Two sliding clear guards on a test machine each have a bare leading edge that hands touch and push. Design the piece that covers it.

- The guard is a polycarbonate pane 8 mm thick; the edge to cover is 556 mm long and straight.
- The pane slides between two frame faces 560 mm apart.
- Datum: the mid-line of the pane's end face. A bent clear cover comes to within 10 mm of this line, so stay inside that radius.
- The first row of screws in the pane is at least 18 mm from the edge.
- Load: a hand push of up to 30 N, anywhere along the edge.
- Indoors, wiped clean now and then.

We need 20 a year, and the edge should be easy to see.

A hand needs a blunt edge, and the room is a 10 mm radius, so I take a round bar of 16 mm diameter centred on the pane's end. That leaves 2 mm to the clear cover.

Twenty a year would never pay for a die of our own, so it is a stock extruded aluminium trim, sawn to 556 mm like the pane. That keeps 2 mm free to each frame face. A light powder coat makes the edge visible.

The slot is 9 mm wide, as 8.2 mm would be too tight. Powder coat of about 0.07 mm on each wall would narrow that to 8.06 mm, while 8 mm polycarbonate sheet, at the usual ±5%, can measure 8.4 mm. As the trim is stock, its slot is milled out to 9 mm before it is coated, which leaves even the thickest pane 0.2 mm on each side for adhesive. The adhesive has to stay elastic, as the pane grows more with warmth than the aluminium. The pane's end stops on the bar's centre line, and the two lips reach 5.5 mm back over its faces. The bond covers 2 x 5.5 x 556 = 6,100 mm², ample for 30 N, and the pane needs no holes along its edge. The lips are cut off square where they have thinned to 1.3 mm, so they don't end in a sharp feather.

The model, in CadQuery:

```python
"""Edge bar. A round edge trim, bonded over the leading edge of a pane."""

import math

import cadquery as cq

PROFILE = 45
WIDTH = 650
IN_X = WIDTH / 2 - PROFILE
PANE_T = 8
PANE_W = 2 * IN_X - 4
EDGE_BAR_D = 16
SLOT_W = PANE_T + 1  # milled, before the powder coat; the sheet can be 0.4 over its size

flat_x = -5.5
flat_y = math.sqrt((EDGE_BAR_D / 2) ** 2 - flat_x**2)

bar = (
    cq.Workplane("XY")
    .moveTo(0, SLOT_W / 2)
    .lineTo(flat_x, SLOT_W / 2)
    .lineTo(flat_x, flat_y)
    .threePointArc((EDGE_BAR_D / 2, 0), (flat_x, -flat_y))
    .lineTo(flat_x, -SLOT_W / 2)
    .lineTo(0, -SLOT_W / 2)
    .close()
    .extrude(PANE_W / 2, both=True)
)

result = bar
```
